This housing joins a robot's roll reducer to its tilting hand. Datum: where both axes cross; x forward, y left, in mm.

- **Roll reducer:** face at x −258, spigot 76 × 3, six M6 on a 57 circle, one 6 mm dowel.
- **Shafts on the roll axis:** bearing 37 × 9, front face x −195; bearing 22 × 6, front face x −82.
- **Bevel gears**, 32 across, at x −150 (driving left) and −110 (right).
- **Bearing cartridges**, 35 across, flanges on y ±50, four M4 on a 52 circle: left at x −150; right at x −110 and 0.
- **Tilt reducer**, left at x 0: body 82, flange on y 50, eight M4 on a 93 circle.
- **Hand:** 75 wide, 57 radius, tilts ±125°. Tilted up 18°, it is bolted on through the right cheek, by five M5 on a 64 circle; rubber plugs then close the key holes.
- **Belts** run outside y ±50 under covers; idler screws M4 at x −65.5, 28.75 below (left) and above (right).

Peaks: roll 184 N m, tilt 132 N m. Grease inside, water outside. 300 yearly.

The hand needs support on both sides, so the housing is a fork. Its slot is 79 mm wide, 2 mm more than the hand at each side, and its floor at x −82 takes the front shaft bearing.

A closed gear room behind the slot, 62 mm wide and 92 high, holds the bevel gears in grease. One core forms it, with openings where shaft and cartridge seats are bored later. Sand casting in A356 suits this shape at 300 a year, and T6 treatment strengthens it.

Each cheek is 10.5 mm thick at mid-height. At the roll peak the cheeks share the load as a couple, 184 / 0.0895 ≈ 2.1 kN each. With an 82 mm lever that stresses the root to about 9 MPa.

Both sides are milled flat at y ±50, so reducer, cartridges and covers share one face a side. An O-ring groove, 67 mm inside, seals the roll reducer outside its screws.

The 4 mm hole for the tilt's zero pin, at x 0 and 47 mm up, runs through the right cheek into the belt cover. Left open, it would let in water from the slot. A rubber plug, 4.3 mm across so that it grips, and 8 long, closes it before the cover goes on. The cheek is 9.3 mm thick there, so the plug, pressed in flush, stays clear of the hand.

CAD program (build123d, mm):

```python
"""Wrist housing. J4 is the roll, J5 the tilt and J6 the turn of the tool."""

import math
from bisect import bisect
from functools import cache
from itertools import accumulate
from typing import NamedTuple
from build123d import *

class Holes(NamedTuple):
    """Round cuts along an axis, entered at top. kind: drill, tap, ream, spot (flat floor), mill (circled), seat (a fit, with a lead-in),
    cup (it ends in the drill's point), flute (open outward from z), groove (for an O-ring of that bore), cast (in the pattern)."""
    axis: str
    top: float
    bottom: float
    at: list
    d: float
    kind: str = "drill"


class Pocket(NamedTuple):
    """A milled face or recess from top down to bottom, between two corners, with corner radius r."""
    axis: str
    top: float
    bottom: float
    low: tuple
    high: tuple
    r: float = 0


def ring(d, n, start=0, centre=(0, 0)):
    """n places on a bolt circle."""
    turns = [math.radians(start + 360 * k / n) for k in range(n)]
    return [(centre[0] + d / 2 * math.cos(t), centre[1] + d / 2 * math.sin(t)) for t in turns]


FOREARM_L = 750
POSE = {"J1": -37.5, "J2": 8.5, "J3": 7, "J4": 0, "J5": -18, "J6": 0}
CENTRE = [(0, 0)]
PITCH = {3: 0.5, 4: 0.7, 5: 0.8, 6: 1, 8: 1.25, 10: 1.5, 12: 1.75, 16: 2, 25: 1.5, 36: 1.5}
STOCK = 3
DRAFT = 1.5
LEAD_IN = 0.8
EDGE = 0.5
SLIP = 0.04
RING_SLIP = 0.02
GROOVE_W = 2.7
GROOVE_D = 1.5
PORT_L, WAY_D = 12, 6  # thread of a grease port, and the drilled way behind it
WRIST_ZERO_PIN = 4


def grease_port(axis, face, room, at):
    """The thread of a plug, and the way from it to the room behind."""
    return Holes(axis, face, face + math.copysign(PORT_L, room - face), [at], 8, "tap"), Holes(axis, face, room, [at], WAY_D)


B6900 = (10, 22, 6)
B6902 = (15, 28, 7)
B6904 = (20, 37, 9)
DOWEL = (6, 16)
J4_CARRIER_D = 76
J4_CARRIER = (438, 492)
WRIST_BACK, WRIST_SEAT = J4_CARRIER[1] - 3 - FOREARM_L, J4_CARRIER[1] - FOREARM_L
WRIST_R, SIDE_Y, COVER_Y, FORK_Y, FORK_END = 60, 50, 74, 39.5, -82
J5_CROSS_X, J6_CROSS_X, PINION_BEARING_X = -150, -110, -195
WRIST_ROWS = [(x, -w, w, -h, h, n, 0) for x, w, h, n in (
    (WRIST_BACK - STOCK, 43, 43, 2), (-242, 43.5, 43.5, 2), (-222, 47, 47, 2.1), (-200, 58, 52, 3), (-175, 72, 56, 5),
    (-120, COVER_Y, 55.5, 6), (-66, COVER_Y, 54.5, 6), (-26, COVER_Y, 58, 6), (WRIST_R + 1, COVER_Y, WRIST_R + 1, 6))]
WRIST_ROOM = (-184, -91, 62, 92)  # from, to, wide, high
WRIST_SIDES = [Pocket("Y", s * (SIDE_Y + 8), s * SIDE_Y, (-225, -65), (65, 65)) for s in (1, -1)]
WRIST_BACK_FACE = Pocket("X", WRIST_BACK - STOCK - 1, WRIST_BACK, (-48, -48), (48, 48))
WRIST_BACK_SEAT = Holes("X", WRIST_BACK, WRIST_SEAT, CENTRE, J4_CARRIER_D + SLIP, "seat")
J4_OUTPUT_CIRCLE = 57
WRIST_BACK_TAPS = Holes("X", WRIST_SEAT, WRIST_SEAT + 19, ring(J4_OUTPUT_CIRCLE, 6), 6, "tap")
WRIST_BACK_GROOVE = Holes("X", WRIST_SEAT, WRIST_SEAT + GROOVE_D, CENTRE, 67, "groove")  # its O-ring seals the J4 carrier's face, outside the screws
WRIST_DOWEL = Holes("X", WRIST_SEAT, WRIST_SEAT + 9, [(0, J4_OUTPUT_CIRCLE / 2)], DOWEL[0], "ream")
PINION_SEAT = Holes("X", WRIST_SEAT, PINION_BEARING_X, CENTRE, B6904[1] + RING_SLIP, "seat")
PINION_HOLE = Holes("X", PINION_BEARING_X, WRIST_ROOM[0] + 2, CENTRE, 34, "mill")
CARTRIDGE_D = 35
CARTRIDGE_CIRCLE = 52
J5_BODY_D = 82
NEAR_CARTRIDGE_SEAT = Holes("Y", SIDE_Y, 28, [(J5_CROSS_X, 0)], CARTRIDGE_D + SLIP, "seat")
FAR_CARTRIDGE_SEATS = Holes("Y", -SIDE_Y, -28, [(J6_CROSS_X, 0), (0, 0)], CARTRIDGE_D + SLIP, "seat")
NEAR_CARTRIDGE_TAPS = Holes("Y", SIDE_Y, SIDE_Y - 10, ring(CARTRIDGE_CIRCLE, 4, 0, (J5_CROSS_X, 0)), 4, "tap")
FAR_CARTRIDGE_TAPS = Holes("Y", -SIDE_Y, 11 - SIDE_Y, [p for at in FAR_CARTRIDGE_SEATS.at for p in ring(CARTRIDGE_CIRCLE, 4, 0, at)], 4, "tap")
J5_SEAT = Holes("Y", SIDE_Y, FORK_Y - 1, CENTRE, J5_BODY_D + SLIP, "seat")
J5_TAPS = Holes("Y", SIDE_Y, SIDE_Y - 11, ring(93, 8), 4, "tap")
J5_OUTPUT_CIRCLE = 64
KEY_HOLES = Holes("Y", -SIDE_Y, 1 - FORK_Y, ring(J5_OUTPUT_CIRCLE, 6, -POSE["J5"])[1:], 9.5)  # for the key that bolts the hand on
NEAR_COVER_TAPS = Holes("Y", SIDE_Y, SIDE_Y - 11, [(-63, 6), (-121, 39), (-105, 9), (-113, -5), (-131, -35)], 4, "tap")
FAR_COVER_TAPS = Holes("Y", -SIDE_Y, 11 - SIDE_Y, [(-58, 0), (-121, 39), (-158, 14), (-158, -14), (-121, -39)], 4, "tap")
IDLER_X, IDLER_SAG, IDLER_THROW, BELT_BACK = -62, 5.5, 3.5, 20.25  # each idler presses its belt in by the sag; turning its eccentric sets the tension
IDLER_Z = BELT_BACK - IDLER_SAG + B6902[1] / 2
IDLER_TAPS = [Holes("Y", s * SIDE_Y, s * FORK_Y, [(IDLER_X - IDLER_THROW, -s * IDLER_Z)], 4, "tap") for s in (1, -1)]
WRIST_GREASE, WRIST_VENT = (Holes("Z", s * 54, s * (WRIST_ROOM[3] / 2 - 3), [(x, 0)], 8, "tap") for s, x in ((1, -104), (-1, -160)))
J4_OUTLET_X = -220  # the J4 reducer's grease leaves on its far side, through the holes and the groove of a spacer ring behind the 37 mm bearing
J4_OUTLET, J4_OUTLET_WAY = grease_port("Z", -44, 1.5 - PINION_SEAT.d / 2, (J4_OUTLET_X, 0))
WRIST_J4_ZERO = Holes("Z", -45, -36, [(-236, 0)], WRIST_ZERO_PIN, "ream")
WRIST_J5_ZERO = Holes("Y", -SIDE_Y, 1 - FORK_Y, [(0, 47)], WRIST_ZERO_PIN, "ream")  # a rubber plug, 4.3 x 8, keeps water out of the belt cover
END_SPOT = Holes("X", FORK_END + 2, FORK_END - 1, CENTRE, 44, "spot")  # the bearing that locates the J6 shaft lies in the floor of the fork; its cap is set on liquid gasket
END_SEAT = Holes("X", END_SPOT.bottom, FORK_END - B6900[2], CENTRE, B6900[1] + RING_SLIP, "mill")
END_HOLE = Holes("X", END_SEAT.bottom, WRIST_ROOM[1] - 1, CENTRE, 19)
END_TAPS = Holes("X", END_SPOT.bottom, WRIST_ROOM[1], ring(33, 4, 45), 4, "tap")
UP = (Align.CENTER, Align.CENTER, Align.MIN)


def point(axis, level, u, v):
    """The place (u, v) on the face that lies at that level along the axis."""
    return Vector({"X": (level, u, v), "Y": (u, level, v), "Z": (u, v, level)}[axis])


def outward(cut):
    """The way from which the tool, or the screw, comes."""
    return point(cut.axis, 1 if cut.top > cut.bottom else -1, 0, 0)


def rod(axis, d, start, end, at=CENTRE, mode=Mode.ADD):
    """Adds or cuts cylinders along an axis."""
    with Locations(*[Plane(point(axis, min(start, end), *p), z_dir=point(axis, 1, 0, 0)) for p in at]):
        Cylinder(d / 2, abs(end - start), align=UP, mode=mode)


def slab(axis, start, end, low, high, r=0, mode=Mode.ADD):
    """Adds or cuts a block between two corners, its edges along the axis rounded."""
    with BuildPart(mode=Mode.PRIVATE) as block:
        with BuildSketch(Plane(point(axis, min(start, end), (low[0] + high[0]) / 2, (low[1] + high[1]) / 2),
                               x_dir=point(axis, 0, 1, 0), z_dir=point(axis, 1, 0, 0))):
            w, h = high[0] - low[0], high[1] - low[1]
            if r and 2 * r >= round(min(w, h), 6):
                SlotOverall(max(w, h), min(w, h), rotation=0 if w > h else 90)
            else:
                RectangleRounded(w, h, r) if r else Rectangle(w, h)
        extrude(amount=abs(end - start))
    add(block.part, mode=mode)


def cutters(holes):
    """The solids that a set of holes takes away."""
    depth = abs(holes.top - holes.bottom)
    steps = [(holes.d, -depth), (holes.d, 0)]
    if holes.kind == "tap":  # the core hole runs on three pitches past the thread
        steps = [(holes.d - PITCH[holes.d], -depth - run_on) for run_on in (3 * PITCH[holes.d], 0)] + steps
    if holes.kind == "cup":
        steps[:0] = [(0.2 * holes.d, -depth - 0.24 * holes.d)]
    if holes.kind == "seat":
        steps[1:] = [(holes.d, -LEAD_IN), (holes.d + 2 * LEAD_IN, 0)]
    with BuildPart() as cutter:
        if holes.kind == "groove":
            turn([(d + 2 * GROOVE_W, z) for d, z in steps], steps, edge=0)
        else:
            turn(steps, edge=0)
    return [Plane(point(holes.axis, holes.top, *p), z_dir=outward(holes)) * cutter.part for p in holes.at]


def machine(*cuts):
    """Takes faces and pockets, and then all holes, out of the part that is being built."""
    for cut in cuts:
        if isinstance(cut, Pocket):
            slab(*cut, mode=Mode.SUBTRACT)
    if holes := [solid for cut in cuts if isinstance(cut, Holes) for solid in cutters(cut)]:
        add(holes, mode=Mode.SUBTRACT)


def grease_spot(tap):
    return tap._replace(top=tap.top + math.copysign(7, tap.top - tap.bottom), bottom=tap.top, d=16, kind="spot")


def outline(outside, inside, edge=EDGE):
    """The (radius, z) corners of a turned section, with its square outer edges chamfered."""
    points = [Vector(d / 2, z) for d, z in outside + (inside[::-1] or [(0, outside[-1][1]), (0, outside[0][1])])]
    out = []
    for before, here, after in zip(points[-1:] + points, points, points[1:] + points[:1]):
        a, b = (here - before).normalized(), (after - here).normalized()
        if here.X and a.cross(b).Z > 0.99 and edge:
            c = min(edge, (here - before).length / 3, (after - here).length / 3)
            out += [here - a * c, here + b * c]
        else:
            out.append(here)
    return [(p.X, p.Y) for p in out]


def turn(outside, inside=(), edge=EDGE, mode=Mode.ADD):
    """Revolves a section about z."""
    with BuildSketch(Plane.XZ) as half:
        Polygon(*outline(list(outside), list(inside), edge), align=None)
    revolve(half.sketch, Axis.Z, mode=mode)


def patch(points, r=0):
    """A polygon with round corners."""
    with BuildSketch() as sketch:
        Polygon(*points, align=None)
        if r:
            fillet(sketch.vertices(), r)
    return sketch.sketch


def oblong(low, high, r=0):
    return patch([low, (high[0], low[1]), high, (low[0], high[1])], r)


def section(x, y0, y1, z0, z1, n, mid, slope, side):
    """The outline across X at x: y0 to y1 wide at height mid, z0 to z1 high. n: 2 an ellipse, 3 full, 6 nearly square; (above, below) if they differ. Both halves lean in from mid by slope, the draft."""
    y, half, edges = (y0 + y1) / 2, (y1 - y0) / 2, []
    for high, power in zip((z1 - mid, z0 - mid), n if isinstance(n, tuple) else (n, n)):
        if abs(high) < 1e-6:
            edges.append(Edge.make_line((x, y1, mid), (x, y0, mid)))
            continue
        lean = min(slope * abs(high), 0.6 * half)
        turns = [k * math.pi / 400 for k in range(401)]
        rise = [abs(math.sin(t)) ** (2 / power) if 0 < k < 400 else 0 for k, t in enumerate(turns)]
        fine = [Vector(x, y + (half - lean * r) * math.copysign(abs(math.cos(t)) ** (2 / power), math.cos(t)), mid + high * r) for t, r in zip(turns, rise)]
        run = [0, *accumulate((b - a).length for a, b in zip(fine, fine[1:]))]
        spots = [(bisect(run, s := run[-1] * k / 12) - 1, s) for k in range(1, 12)]
        points = [fine[0], *(fine[i] + (fine[i + 1] - fine[i]) * ((s - run[i]) / (run[i + 1] - run[i])) for i, s in spots), fine[-1]]
        ways = [Vector(0, -lean, way * high).normalized() * (run[-1] / 12) for way in (1, -1)]
        edges.append(Edge.make_spline(points, ways, parameters=list(range(13)), scale=False))
    return Wire([edges[side < 0], Edge.make_line((x, y0, mid), (x, y1, mid))] if side else edges)


def rounded(s, depth, how):
    """Rows that close the end s over depth: a "dome", a barrel about "y" or "z" (which narrows at its tip, for draft), or "flat" with an edge of that radius."""
    x, y0, y1, z0, z1, n, mid = s
    y, out = (y0 + y1) / 2, []
    for f in (0.12, 0.2, 0.3, 0.4, 0.5, 0.6, 0.7, 0.8, 0.87, 0.93, 0.97, 0.99, 1):
        fy, fz = {"dome": (f, f), "y": (1, f), "z": (f, 1 - (1 - f) ** 4 * 1.3), "flat": (1, 1)}[how]
        edge = abs(depth) * (1 - f) * (how == "flat")
        out.append((x + depth * (1 - math.sqrt(1 - f * f)), y + (y0 - y) * fy + edge, y + (y1 - y) * fy - edge, mid + (z0 - mid) * fz + edge, mid + (z1 - mid) * fz - edge, n, mid))
    return out


def even(rows):
    """Rows at even steps, on curves that pass through the given ones and never overshoot them: a loft through uneven sections bulges."""
    flat = [(*r[:5], *(r[5] if isinstance(r[5], tuple) else (r[5], r[5])), r[6]) for r in rows]
    steps = [math.hypot(b[0] - a[0], max(abs(v - u) for u, v in zip(a[1:5], b[1:5]))) for a, b in zip(flat, flat[1:])]
    rates = [[(v - u) / h for u, v in zip(a, b)] for a, b, h in zip(flat, flat[1:], steps)]
    slopes = [rates[0], *([2 * p * q / (p + q) if p * q > 0 else 0 for p, q in zip(a, b)] for a, b in zip(rates, rates[1:])), rates[-1]]
    out, count = [], min(max(round(sum(steps) / 15), 20), 40)
    for i in range(count):
        s, k = i * sum(steps) / (count - 1), 0
        while k < len(steps) - 1 and s > steps[k]:
            s, k = s - steps[k], k + 1
        t, h = s / steps[k], steps[k]
        r = [(1 + 2 * t) * (1 - t) ** 2 * a + t * (1 - t) ** 2 * h * p + t * t * (3 - 2 * t) * b + t * t * (t - 1) * h * q for a, b, p, q in zip(flat[k], flat[k + 1], slopes[k], slopes[k + 1])]
        out.append((*r[:5], (r[5], r[6]), r[7]))
    return out


def laid(rows, wall, start, end, past):
    rows = [(*r[:5], r[5] if len(r) > 5 else 2.5, r[6] if len(r) > 6 else (r[3] + r[4]) / 2) for r in rows]
    if wall:
        slope = lambda k, i: (rows[min(k + 1, len(rows) - 1)][i] - rows[max(k - 1, 0)][i]) / (rows[min(k + 1, len(rows) - 1)][0] - rows[max(k - 1, 0)][0])
        rows = [(r[0], *(r[i] + wall * math.hypot(1, slope(k, i)) * (1 if i % 2 else -1) for i in range(1, 5)), *r[5:]) for k, r in enumerate(rows)]
    for way, how in ((1, start), (-1, end)):
        first, rest = (rows[0], rows[1:]) if way > 0 else (rows[-1], rows[-2::-1])
        first = (first[0] + way * (wall if how else -past * bool(wall)), *first[1:])
        rows = ((rounded(first, way * max(how[0] - wall, 1), how[1]) if how else [first]) + rest)[::way]
    return even(rows)


def body(rows, wall=0.0, start=None, end=None, side=0, past=1.0, draft=1.5, at=Plane.XY):
    """A smooth solid along X through rows (x, y0, y1, z0, z1, n, mid); n and mid may be left off; mid = z0 (a flat bottom) is for solid bodies with square or dome ends only.
    start, end: (depth, "dome", "y", "z" or "flat") closes that end inside the first or last x, round or with an edge radius, and the next row lies further in than depth; None cuts it square and leaves it open.
    With wall: the room inside, which runs past an open end. side: 1 or -1 gives only what lies above or below mid; a room then reaches 1 past it, so that a half shell is the one less the other. at: where X, Y and Z lie."""
    rows = [(*r[:6], r[6] - side * bool(wall)) for r in laid(rows, wall, start, end, past)]
    near = [(rows[max(k - 1, 0)], rows[min(k + 1, len(rows) - 1)]) for k in range(len(rows))]
    steep = [min(math.hypot(1, max(abs(b[1] - a[1]), abs(b[2] - a[2])) / (b[0] - a[0])), 4) for a, b in near]
    return Solid.make_loft([at * section(*r, math.tan(math.radians(draft)) * s, side) for r, s in zip(rows, steep)])


@cache
def wrist_skin():
    with BuildPart() as skin:
        add(body(WRIST_ROWS, end=(WRIST_R + 1, "y")))
        with BuildSketch(Plane.XY):  # the sides and the neck's end, with their stock
            add(oblong((WRIST_BACK - STOCK + 0.3, -SIDE_Y - 4), (80, SIDE_Y + 4)))
        extrude(amount=70, both=True, taper=DRAFT, mode=Mode.INTERSECT)
        for way in (1, -1):  # the fork
            extrude(oblong((FORK_END, -FORK_Y), (90, FORK_Y), 12), 70, dir=(0, 0, way), taper=-DRAFT, mode=Mode.SUBTRACT)
    return skin.part


@cache
def wrist_room():
    start, end, wide, high = WRIST_ROOM
    with BuildPart() as room:
        slab("X", start, end, (-wide / 2, -high / 2), (wide / 2, high / 2), 18)
        fillet(room.edges().group_by(Axis.X)[0] + room.edges().group_by(Axis.X)[-1], 6)
        rod("X", 29, WRIST_BACK - STOCK, start + 8)
        rod("Y", 29, 0, SIDE_Y + 5, [(J5_CROSS_X, 0)])
        rod("Y", 29, 0, -SIDE_Y - 5, [(J6_CROSS_X, 0)])
    return room.part


with BuildPart() as wrist:
    add(wrist_skin())
    add(wrist_room(), mode=Mode.SUBTRACT)
    machine(WRIST_SIDES[0], J5_SEAT, J5_TAPS, NEAR_CARTRIDGE_SEAT, NEAR_CARTRIDGE_TAPS, NEAR_COVER_TAPS, *IDLER_TAPS,
            WRIST_SIDES[1], FAR_CARTRIDGE_SEATS, FAR_CARTRIDGE_TAPS, FAR_COVER_TAPS, KEY_HOLES, WRIST_J5_ZERO,
            WRIST_BACK_FACE, WRIST_BACK_SEAT, WRIST_BACK_GROOVE, PINION_SEAT, PINION_HOLE, WRIST_BACK_TAPS, WRIST_DOWEL,
            END_SPOT, END_SEAT, END_HOLE, END_TAPS,
            grease_spot(WRIST_GREASE), WRIST_GREASE, grease_spot(WRIST_VENT), WRIST_VENT, grease_spot(J4_OUTLET), J4_OUTLET, J4_OUTLET_WAY, WRIST_J4_ZERO)

result = wrist.part
```
